A small gear sits on the rear end of the innermost drive shaft in a robot's elbow and takes the tool axis's torque from a motor pinion.

Distances run backward from the rear face of the shaft's ball bearing:
- Shaft 20 mm, ground, ending at 28 mm, with a 6 x 6 x 18 key from 6 to 24 mm.
- An M6 screw and a 25 mm washer in the shaft's end press the gear against the bearing's inner ring, 27 mm across.
- The bearing's outer ring and the wheel around it end at 0 and turn at another speed.
- Pinion: 27 straight teeth, module 2, from 10 to 28 mm; centre distance 55 mm.
- Chamber 72 mm wide, floor at 31 mm, greased; a 32 mm round recess in the floor, down to 39 mm, clears the washer and the screw's head.
- Peak torque 24 N m both ways, up to 3,900 rpm.
- 200 a year.

At a centre distance of 55 mm the gear gets 28 teeth and is 60 mm over the tips, 6 mm clear of the chamber all round.

The gear is also the spacer between end washer and bearing. Its rear face is at 28.5 mm, 0.5 mm past the shaft's end: were they level, the washer could land on the shaft and leave the gear loose. To the chamber's floor 2.5 mm remain. A hub carries the clamping force forward from the teeth. The hub is 34 mm thick, but its last 1.5 mm is only 27 mm, so it touches the inner ring and nothing that turns at another speed.

The bore is a plain 20 mm, so the gear slides off for service; the key carries the torque. The teeth are 16.5 mm wide, mesh over 16 mm and take 24 / 0.028 = 860 N at peak. Between keyway and tooth root 12 mm of steel remains. Over the keyway, though, the hub's 27 mm end would be only 13.5 - 12.8 = 0.7 mm thick; it would harden right through and could break off into the grease. So the keyway is cut out through the rim there before hardening, 6 mm wide over the last 1.5 mm. I turn and hob it from 16MnCr5 and case-harden it for wear.

The part in CadQuery (millimetres):

```python
"""J6 wheel. z runs forward: the shaft ends at z = 18 and the bearing's rear face is at z = 46."""

import math
import cadquery as cq

# A parallel key to DIN 6885, with the depth of its seat in the hub
KEY_WIDE, KEY_ROOM = 6, 2.8

BACKLASH = 0.05  # of the module, off each wheel

module, count = 2, 28
bore = 20
lead = 0.5
# The rear face stands 0.5 past the shaft's end, so that the end washer clamps the gear
start, gear_end, hub_end, end = 17.5, 34, 44.5, 46


def polar(radius, angle):
    return radius * math.cos(math.radians(angle)), radius * math.sin(math.radians(angle))


# (diameter, z) outside and inside, with every outer corner chamfered
outside = [
    (60 - 2 * lead, start), (60, start + lead), (60, gear_end - lead), (60 - 2 * lead, gear_end),
    (34, gear_end), (34, hub_end - lead), (34 - 2 * lead, hub_end),
    (27, hub_end), (27, end - lead), (27 - 2 * lead, end),
]
inside = [(bore + 2 * lead, start), (bore, start + lead), (bore, end - lead), (bore + 2 * lead, end)]

blank = (
    cq.Workplane("XZ")
    .polyline([(d / 2, z) for d, z in outside + inside[::-1]])
    .close()
    .revolve(360, (0, 0, 0), (0, 1, 0))
)

# The involute teeth, one of them on +x
pitch_r = module * count / 2
pressure = math.radians(20)
base, root, tip = pitch_r * math.cos(pressure), pitch_r - 1.25 * module, pitch_r + module + 0.2


def gap(r):
    """Half the angle of the gap between two teeth at radius r."""
    roll = math.acos(base / max(r, base))
    return math.degrees(
        math.pi / 2 / count + BACKLASH * module / 2 / pitch_r
        - math.tan(pressure) + pressure + math.tan(roll) - roll
    )


middle = 180 / count
low = max(base, root)
right, left = [
    [polar(r, middle + side * gap(r)) for r in (low, 0.6 * low + 0.4 * tip, tip)]
    for side in (-1, 1)
]

tooth_gap = (
    cq.Workplane("XY", origin=(0, 0, start - 0.1))
    .moveTo(*right[0])
    .threePointArc(right[1], right[2])
    .lineTo(*polar(tip + 0.3, middle))
    .lineTo(*left[2])
    .threePointArc(left[1], left[0])
    .lineTo(*polar(root, middle + 0.9 * gap(low)))
    .lineTo(*polar(root, middle - 0.9 * gap(low)))
    .close()
    .extrude(gear_end - start + 0.2)
)
gaps = (
    cq.Workplane("XY")
    .polarArray(0, 0, 360, count)
    .eachpoint(lambda loc: tooth_gap.val().moved(loc))
)


def keyway(diameter, z0, z1):
    return cq.Workplane("XY", origin=(0, 0, z0)).box(
        diameter / 2 + KEY_ROOM, KEY_WIDE, z1 - z0, centered=(False, True, False)
    )


result = (
    blank.cut(gaps)
    .cut(keyway(bore, start, end))
    .cut(keyway(27, hub_end, end))  # out through the thin rim
)
```
